Two 30 × 42 × 7 mm ball bearings carry the turning joint of a camera panning unit. A shoulder in the turning ring, 7.0 mm wide and 39.5 mm in bore, keeps their outer rings apart. Please design what goes between the inner rings.

It sets the preload. The inner rings must end up nominally 0.1 mm closer together than the outer ones, and the fitter picks among grades 0.01 mm apart until the preload is between 100 and 200 N. The spindle through it is 30.0 mm in diameter. The inner rings are 33.8 mm outside, with a 0.3 mm chamfer at the bore. A screwed foot clamps the stack with up to 6 kN.

The unit is used outdoors in dew. We need 3,000 fitted a year, plus a stock of grades.

The length follows from the preload: 7.0 − 0.1 = 6.9 mm nominal, with grades round it.

A plain ring is enough. Its bore of 30.2 mm slides freely over the spindle. The outside is 33 mm, inside the inner rings' 33.8 mm, so it presses only on them and stays more than 3 mm clear of the turning shoulder.

That leaves a wall of 1.4 mm and a section of 139 mm². At 6 kN the stress is 43 MPa, and the ring shortens by 43 / 193,000 × 6.9 = 0.0015 mm, well below one grade. A thinner wall would gain nothing.

Stainless 304 needs no plating, which would spoil the grades. I turn the ring from tube, part it off and grind both faces, since turning alone wouldn't hold steps of 0.01 mm or keep the faces parallel enough for the bearings.

The part in CadQuery (millimetres):

```python
"""Bearing shim. Shorter than the ring's shoulder by the bearings' end play and preload; it is picked in steps of 0.01 for 100 to 200 N."""

import cadquery as cq

BEARING_ID = 30
BEARING_W = 7
BEARING_SPAN = 14
SHOULDER_D = 33
BEARING_TAKE_UP = 0.1
SHIM_T = BEARING_SPAN - BEARING_W - BEARING_TAKE_UP
outside = SHOULDER_D
inside = BEARING_ID + 0.2
thickness = SHIM_T

result = (
    cq.Workplane("XY")
    .circle(outside / 2)
    .circle(inside / 2)
    .extrude(thickness)
)
```
